Hot air leaves a 2.4 kW outdoor resistor cabinet through a strip above its front cover, and through another above the rear one, so 300 strips are needed a year. Take the line between the strip's two M8 fixing bolts as datum, with the bolts at ±590.5 mm from the middle: the roof's underside is 23 mm above it, the cover's top edge 20 mm below it, and the roof's lip hangs in front down to 26 mm below it. The strip lies on the flat outer faces of two legs, whose outer corners are at ±609.5 with a 4 mm radius; at roof level the end walls' flanges fill the space beyond ±553.5. A 12.5 mm probe must not enter, and the strip carries no load but its own weight.

The strip needs as much opening as the 43 mm between cover and roof allow. I cut it by laser from 2 mm galvanised sheet, bend it once and powder coat it.

Two rows of nineteen slots, 50 x 10 mm, give about 180 cm². Ten millimetres stops the probe. Webs of 6 mm between slots and 4 mm between rows are wider than the sheet is thick. The lowest slot edge is 12 mm below datum, so the roof's lip covers it by 14 mm.

The lower edge stops 2 mm above the cover. A 30 mm flange along the top stiffens the strip and closes it against the roof; it is 1103 mm long and ends 2 mm short of the end walls' flanges. The face is 1209 mm long and stays on the flat of the legs, clear of their corner radius. The bolt holes are slots of 12 x 9 mm, which take up the cabinet's width tolerance.

The part in FreeCAD (millimetres):

```python
"""Vent rail, lying on its outer face: the origin is midway between the bolts, y is up and z points into the cabinet."""

import FreeCAD as App
import Part
from FreeCAD import Vector
import math

WIDTH = 1219
HEIGHT = 965
SHEET = 2  # every bend has an inside radius of one thickness
KNEE = 2 * SHEET
SEAM = 2
LEG = 38
PAN_TOP = 56
LEG_X = WIDTH / 2 - LEG / 2
PANEL_L = WIDTH - 2 * KNEE - SEAM
COVER_TOP = 922
VENT_Z, VENT_FLANGE = 942, 30
SLOT_L, SLOT_W = 50, 10  # too narrow for a finger
VENT_PITCH = (56, 14)
RAIL_VENTS = 19
M8_HOLE = 9
DECK_SLOT = 12


def flange(reach, length, height, t=SHEET):
    """A bend and its flange for a base on z = 0; the outer face stands at `reach` toward +y."""
    x = -length / 2
    y, z = reach - 2 * t, 2 * t
    c = math.sqrt(0.5)
    outer_start, outer_end = Vector(x, y, 0), Vector(x, reach, z)
    inner_start, inner_end = Vector(x, reach - t, z), Vector(x, y, t)
    top_outer, top_inner = Vector(x, reach, height), Vector(x, reach - t, height)
    profile = Part.Wire([
        Part.Arc(outer_start, Vector(x, y + 2 * t * c, z - 2 * t * c), outer_end).toShape(),
        Part.LineSegment(outer_end, top_outer).toShape(),
        Part.LineSegment(top_outer, top_inner).toShape(),
        Part.LineSegment(top_inner, inner_start).toShape(),
        Part.Arc(inner_start, Vector(x, y + t * c, z - t * c), inner_end).toShape(),
        Part.LineSegment(inner_end, outer_start).toShape(),
    ])
    return Part.Face(profile).extrude(Vector(length, 0, 0))


def slot(x, y, length, width):
    """A slot along x through the sheet, `length` overall, centred on (x, y)."""
    r = width / 2
    a = length / 2 - r
    p1, p2 = Vector(x - a, y - r, 0), Vector(x + a, y - r, 0)
    p3, p4 = Vector(x + a, y + r, 0), Vector(x - a, y + r, 0)
    profile = Part.Wire([
        Part.LineSegment(p1, p2).toShape(),
        Part.Arc(p2, Vector(x + length / 2, y, 0), p3).toShape(),
        Part.LineSegment(p3, p4).toShape(),
        Part.Arc(p4, Vector(x - length / 2, y, 0), p1).toShape(),
    ])
    return Part.Face(profile).extrude(Vector(0, 0, SHEET))


rail = Part.makeBox(PANEL_L, HEIGHT - KNEE - COVER_TOP - SEAM, SHEET,
                    Vector(-PANEL_L / 2, COVER_TOP + SEAM - VENT_Z, 0))
slots = [
    slot((i - (RAIL_VENTS - 1) / 2) * VENT_PITCH[0], y, SLOT_L, SLOT_W)
    for i in range(RAIL_VENTS)
    for y in (-VENT_PITCH[1] / 2, VENT_PITCH[1] / 2)
]
slots += [slot(x, 0, DECK_SLOT, M8_HOLE) for x in (-LEG_X, LEG_X)]
rail = rail.cut(slots)
rail = rail.fuse(flange(HEIGHT - VENT_Z, WIDTH - 2 * (PAN_TOP + SEAM), VENT_FLANGE))

result = rail.removeSplitter()
Part.show(result)
```
